At the back of a hollow robot joint, a magnetic ring shows the output's angle. This part holds the ring and turns with a slow tube that comes through the motor. Heights are from the brake's back face.

- Tube: Ø20 outside, Ø17 bore, ends at 14.5; wires pass through it; it grows in length as the joint warms
- Code ring: 26 × 34 × 1.5, bonded, underside at 10.0 whatever the tube's length at assembly
- Ball bearing: 25 × 32 × 4, from 4.5 to 8.5; its outer ring turns with the motor at up to 3,000 rpm, in a seat that it can slide out of toward the read head
- The motor's own ring carrier surrounds this part: floor at 8.5, bore Ø35 above that
- Read head: sensors from height 12 and board from 13, both outside radius 13.7
- Must come off for service
- Load: bearing drag only
- 1,000 a year

At assembly the ring's height must come from the bearing and not from the tube, so this is a sleeve that is stood on the bearing first and then clamped to the tube, which turns it. It is turned from 6061 bar.

The journal is Ø25.008 for a light press into the inner ring. A Ø27 shoulder, 0.5 mm high, rests on that ring alone and lifts the 1 mm disc clear of the motor's carrier, which spins beneath it. The disc's top is then at 8.5 + 0.5 + 1 = 10. Its Ø34 leaves 0.5 mm to the bore round it.

A Ø25.97 pilot centres the code ring and passes inside the read head. Two radial M2 set screws at height 13, above the ring, grip the tube and can be undone. They also hold the sleeve lengthwise: as the tube warms and grows, it lifts sleeve, code ring and bearing together, and the bearing's outer ring slides in its seat. For service the sleeve comes off with the bearing on it. At the top a lip with a chamfered Ø17 bore covers the tube's end, so the wires don't meet its edge. It starts 0.5 mm above the tube.

CAD program (FreeCAD, mm):

```python
"""Large output code carrier."""

import math
import FreeCAD as App
import Part
from FreeCAD import Vector

LEAD, EDGE = 0.5, 0.3  # lead-in chamfer, broken edge
SNUG_BOND = 0.03
JOURNAL_GRIP = 0.008
CODE_BEARING_Z = 4.5
CODE_SEAT = 10
CODE_LIP = 15
CODE_TOP = 16
OUTPUT_SET_M, OUTPUT_SET_LENGTH = 2, 3  # thread, screw length
OUTPUT_SET_ANGLES = (135, 225)
OUTPUT_SET_Z = 13
CODE_BEARING_BORE, CODE_BEARING_W = 25, 4
TUBE = 20
TUBE_BORE = 17
OUTPUT_CODE_BORE, OUTPUT_CODE_D = TUBE + 6, TUBE + 14


def corners(section):
    """(radius, z) of a half section given as (diameter, z) or (diameter, z, chamfer)."""
    points, out = [(row[0] / 2, row[1]) for row in section], []
    for k, (row, here) in enumerate(zip(section, points)):
        if len(row) == 2:
            out.append(here)
            continue
        for other in (points[k - 1], points[(k + 1) % len(points)]):
            share = row[2] / math.dist(here, other)
            out.append(tuple(a + (b - a) * share for a, b in zip(here, other)))
    return out


def output_code_carrier_section():
    """Stands on the code bearing and is turned by the cable tube, through set screws; its lip covers the tube's end and stays clear of it."""
    journal, pilot = CODE_BEARING_BORE + JOURNAL_GRIP, OUTPUT_CODE_BORE - SNUG_BOND
    shoulder, z = CODE_BEARING_BORE + 2, CODE_BEARING_Z + CODE_BEARING_W
    return [
        (TUBE, CODE_BEARING_Z, EDGE),
        (journal, CODE_BEARING_Z, EDGE),
        (journal, z),
        (shoulder, z),
        (shoulder, z + LEAD),
        (OUTPUT_CODE_D, z + LEAD, EDGE),
        (OUTPUT_CODE_D, CODE_SEAT),
        (pilot, CODE_SEAT),
        (pilot, CODE_TOP, EDGE),
        (TUBE_BORE, CODE_TOP, LEAD),
        (TUBE_BORE, CODE_LIP),
        (TUBE, CODE_LIP),
    ]


def make_output_code_carrier():
    points = [Vector(r, 0, z) for r, z in corners(output_code_carrier_section())]
    profile = Part.Face(Part.makePolygon(points + points[:1]))
    part = profile.revolve(Vector(0, 0, 0), Vector(0, 0, 1), 360)
    holes = []
    for angle in OUTPUT_SET_ANGLES:
        outward = App.Rotation(Vector(0, 0, 1), angle).multVec(Vector(1, 0, 0))
        start = outward * ((OUTPUT_CODE_BORE + 1) / 2) + Vector(0, 0, OUTPUT_SET_Z)
        holes.append(Part.makeCylinder(OUTPUT_SET_M / 2, OUTPUT_SET_LENGTH + 2, start, outward * -1))
    return part.cut(holes)


result = make_output_code_carrier()
Part.show(result)
```
